Halfway along a toy excavator's chassis, two upright rails need tying together at their lower edges, and the slack water hoses above must not sag out. From the centre between the rails, their mid-planes are at ±19.75 mm; each is 2.5 mm thick and has one tab pointing down, 9 mm long and 2.2 mm high, with a slit that takes a 2 mm screw. One hose runs 9.5 mm off the centreline, with its underside 3.5 mm above the rails' lower edges; the other loops higher up, as far off on the other side. Side skirts leave ±30 mm of room, the table is 23.5 mm below the rails, and the piece has to come off for access to the hoses. We build 20,000 toys a year.

A short strap across both rails does both jobs. It is an 18 × 48 mm rectangle of 2.5 mm plywood, laser-cut, with corners of 2 mm radius.

Two slots of 9.25 × 2.75 mm at ±19.75 mm drop over the rails' tabs. The tabs are 0.3 mm shorter than the sheet is thick, so a washer-head screw driven from below clamps the strap and not the tab. Two screws free it.

The 48 mm width leaves 2.9 mm of wood outside each slot and stays 6 mm clear of the skirts. The 18 mm length leaves 4.4 mm at each end of a slot. The lower hose passes 3.5 mm above the strap, and neither can sag further than its face.

The model, in OpenSCAD:

```openscad
// Floor.

$fn = 96;

SHEET = 2.5;  // basswood model plywood
PLAY = 0.25;  // a slot over its tab
TAB = 9;
CORNER = 2;
END_HALF = 24;
RAIL_Y = 19.75;
FLOOR_L = 18;
eps = 0.01;

module slots(points, angle = 0) {
    for (p = points)
        translate(p)
            rotate(angle)
                square([TAB + PLAY, SHEET + PLAY], center = true);
}

// Ties the rails and keeps the hoses' slack up in the cab
module floor_plate() {
    difference() {
        linear_extrude(SHEET)
            offset(r = CORNER)
                square([FLOOR_L - 2 * CORNER, 2 * (END_HALF - CORNER)], center = true);
        translate([0, 0, -eps])
            linear_extrude(SHEET + 2 * eps)
                slots([[0, -RAIL_Y], [0, RAIL_Y]]);
    }
}

floor_plate();
```
